- Holds a horizontal round arm on a cross beam. The arm steadies the upper tip of a vertical meat spit.
- Beam: 40 mm square tube. Its top has two M8 threads, 72 apart on its centreline. The datum is midway between them, on the top face.
- Arm: 33.7 mm round tube, square to the beam, its axis 23 above the datum. It ends 35 behind the beam's centreline.
- The fitter must be able to slide and turn the arm to centre it over the spit, then lock it.
- Load: 50 N rearward at the spit's tip, 551 in front of the beam's centreline and about 50 below the arm.
- Warm, greasy air; wiped daily.
- Quantity: 150 a year.

At 150 a year a casting pattern does not pay, so the clamp is milled from a 6061-T6 block, 94 × 86 × 78.

A slot 40.4 wide and 24 deep straddles the beam and keeps the arm square to it. Shoulders 18 thick take the two M8 bolts, through 9 mm holes that leave room to adjust. Above them the block narrows to 50.

The arm slides in a 34 mm bore, 86 long, with 6 mm of metal between bore and beam. Two M8 screws from above press on the arm, each in 14 mm of thread. At only 2 N m each presses with 2 / (0.2 × 0.008) = 1,250 N. With friction of 0.15, the two tips alone hold 375 N against the 50 N push.

The end faces have 2 mm chamfers for the cleaning cloth, and the bore has 1 mm leads for the arm.

CAD program (OpenSCAD, mm):

```openscad
// Top clamp. Its origin lies on the arm's axis, 23 above the brief's datum; x runs along the beam, y to the rear and z up.

$fn = 96;
eps = 0.01;

CLEAR_8 = 9;
TUBE = 40;
PORTAL_Y = 551;
PORTAL_Z = 1205;
TOP_ARM_Z = 1248;
CLAMP_Y = [500, 586];
CLAMP_Z = [1201, 1279];
CLAMP_W = 94;
CLAMP_NECK = 50;
CLAMP_STEP = 1243;
CLAMP_BORE = 34;
CLAMP_CHAMFER = 2;
CLAMP_LEAD = 1;
CLAMP_BOLTS = [[-36, PORTAL_Y], [36, PORTAL_Y]];
CLAMP_SCREWS = [[0, 523], [0, 555]];
SCREW_D = 8;
HOLE_DEPTH = 20;
STEP_R = 2;
TOP_R = 10;

CLAMP_AT = [0, PORTAL_Y, TOP_ARM_Z];

function arc(centre, r, from, to, steps = $fn / 4) =
    [for (i = [0 : steps])
        let (a = from + (to - from) * i / steps)
        centre + r * [cos(a), sin(a)]];

// The right half of the outline (x, z), from the bottom up, moved inwards by inset.
function half(inset) =
    let (x = CLAMP_W / 2, corner = CLAMP_CHAMFER + inset * tan(22.5))
    concat(
        [
            [x - inset, CLAMP_Z[0] + inset],
            [x - inset, CLAMP_STEP - corner],
            [x - corner, CLAMP_STEP - inset]
        ],
        arc([CLAMP_NECK / 2 + STEP_R, CLAMP_STEP + STEP_R], STEP_R + inset, 270, 180),
        arc([CLAMP_NECK / 2 - TOP_R, CLAMP_Z[1] - TOP_R], TOP_R - inset, 0, 90)
    );

function outline(inset) =
    let (h = half(inset), n = len(h))
    concat(h, [for (i = [n - 1 : -1 : 0]) [-h[i][0], h[i][1]]]);

// Two triangles for a face with four corners.
function split(a, b, c, d) = [[a, b, c], [a, c, d]];

// Triangles across an outline of n points, in level strips; a fan spans the step.
function cap(n) = concat(
    split(0, 1, n - 2, n - 1),
    [[1, 2, 3], [1, 3, n - 4], [1, n - 4, n - 3], [1, n - 3, n - 2]],
    [for (i = [3 : n / 2 - 2]) for (t = split(i, i + 1, n - 2 - i, n - 1 - i)) t]
);

// The outline along y, with both ends chamfered.
module body() {
    rings = [
        [CLAMP_Y[0], CLAMP_CHAMFER],
        [CLAMP_Y[0] + CLAMP_CHAMFER, 0],
        [CLAMP_Y[1] - CLAMP_CHAMFER, 0],
        [CLAMP_Y[1], CLAMP_CHAMFER]
    ];
    n = len(outline(0));
    polyhedron(
        points = [for (ring = rings) for (p = outline(ring[1])) [p[0], ring[0], p[1]]],
        faces = concat(
            [for (t = cap(n)) [t[2], t[1], t[0]]],
            [for (k = [0 : 2]) for (i = [0 : n - 1])
                let (j = (i + 1) % n, a = k * n, b = a + n)
                for (t = split(a + i, a + j, b + j, b + i)) t],
            [for (t = cap(n)) [t[0] + 3 * n, t[1] + 3 * n, t[2] + 3 * n]]
        ),
        convexity = 4
    );
}

// The arm's bore, with a lead at both ends.
module bore() {
    r = CLAMP_BORE / 2;
    wide = r + CLAMP_LEAD + eps;
    translate([0, 0, TOP_ARM_Z])
        rotate([-90, 0, 0])
            rotate_extrude()
                polygon([
                    [0, CLAMP_Y[0] - eps],
                    [wide, CLAMP_Y[0] - eps],
                    [r, CLAMP_Y[0] + CLAMP_LEAD],
                    [r, CLAMP_Y[1] - CLAMP_LEAD],
                    [wide, CLAMP_Y[1] + eps],
                    [0, CLAMP_Y[1] + eps]
                ]);
}

// Holes that go down from a level.
module holes(level, spots, d, depth) {
    for (spot = spots)
        translate([spot[0], spot[1], level - depth])
            cylinder(d = d, h = depth + eps);
}

module top_clamp() {
    slot = TUBE + 0.4;
    translate(-CLAMP_AT)
        difference() {
            body();
            translate([-CLAMP_W / 2 - eps, PORTAL_Y - slot / 2, CLAMP_Z[0] - eps])
                cube([CLAMP_W + 2 * eps, slot, PORTAL_Z + TUBE / 2 - CLAMP_Z[0] + eps]);
            bore();
            holes(CLAMP_STEP, CLAMP_BOLTS, CLEAR_8, HOLE_DEPTH);
            holes(CLAMP_Z[1], CLAMP_SCREWS, SCREW_D, HOLE_DEPTH);
        }
}

top_clamp();
```
